Between the fold mirror and the camera of our cell microscope we need a horizontal tube that holds the tube lens and carries the camera.

At the front is the mirror block, with an M22x1 thread 8 mm deep on the optical axis. A knurled M22x1 lock ring, 3 mm thick, goes between block and tube.

The lens is 18 mm in diameter, 4 mm thick, with 180 mm focal length. It belongs at the mirror end, and its middle must be about 180 mm from the camera's sensor.

The camera has a C-mount: thread 25.4 x 0.794, 5 mm deep, with the sensor 17.526 mm behind the flange. It weighs 55 g, is 29 mm square and 40 mm long. Its picture must be turned square to the plate at assembly and then stay so.

The axis runs 15.9 mm above the base plate, which limits the tube's radius. The place is dark and dry. Make 400 a year.

The tube's length sets the focus on the camera, so lens seat and camera shoulder are on one turned part. With 154 mm between shoulders, the middle of the lens is 8 + 154 + 17.5 = 179.5 mm from the sensor.

I turn it from 6061-T6 and anodise it black inside and out. The outside stays at the stock's 28.575 mm. That clears the base by 1.6 mm and leaves a shoulder round the C-mount thread for the camera's flange.

The front spigot is 10 mm long: 6 mm go into the block and 4 mm stay free for the 3 mm ring. The spare millimetre is one turn of the thread, so the camera can be set to any angle before the ring locks it. This is done before the block goes on the base: the camera's corners swing 20.5 mm from the axis, and the base is only 15.9 mm away.

The lens sits in an 18.1 mm seat in the end of that spigot and is glued there. Both threads end in a 0.9 mm relief, so ring and flange can reach the shoulders. Tube and camera bend the front relief with about 230 N mm; over 570 mm³ that is 0.4 MPa.

The part in CadQuery (millimetres):

```python
"""Lens tube, drawn upright with the mirror end below; z = 0 is the shoulder at that end."""

import cadquery as cq

TUBE_D = 28.575
TUBE_BORE = 15.875
LENS_D = 18
LENS_TUBE_L = 154
BARREL_THREAD = 22
SPIGOT = 6
RING_ROOM = 4
RELIEF = 0.9
NECK = 1.3
C_MOUNT = (25.4, 0.794, 4)


def lens_tube_of(foot, length, thread, spigot):
    """A tube with a threaded spigot at each end, and a lens seat in the lower one."""
    return (
        cq.Workplane("XY", origin=(0, 0, -foot))
        .circle(BARREL_THREAD / 2).extrude(foot - RELIEF)
        .faces(">Z").workplane().circle((BARREL_THREAD - NECK) / 2).extrude(RELIEF)
        .faces(">Z").workplane().circle(TUBE_D / 2).extrude(length)
        .faces(">Z").workplane().circle((thread - NECK) / 2).extrude(RELIEF)
        .faces(">Z").workplane().circle(thread / 2).extrude(spigot - RELIEF)
        .faces("<Z or >Z").edges().chamfer(0.5)
        .faces("<Z").workplane().cboreHole(TUBE_BORE, LENS_D + 0.1, 4)
    )


result = lens_tube_of(SPIGOT + RING_ROOM, LENS_TUBE_L, *C_MOUNT[::2])
```
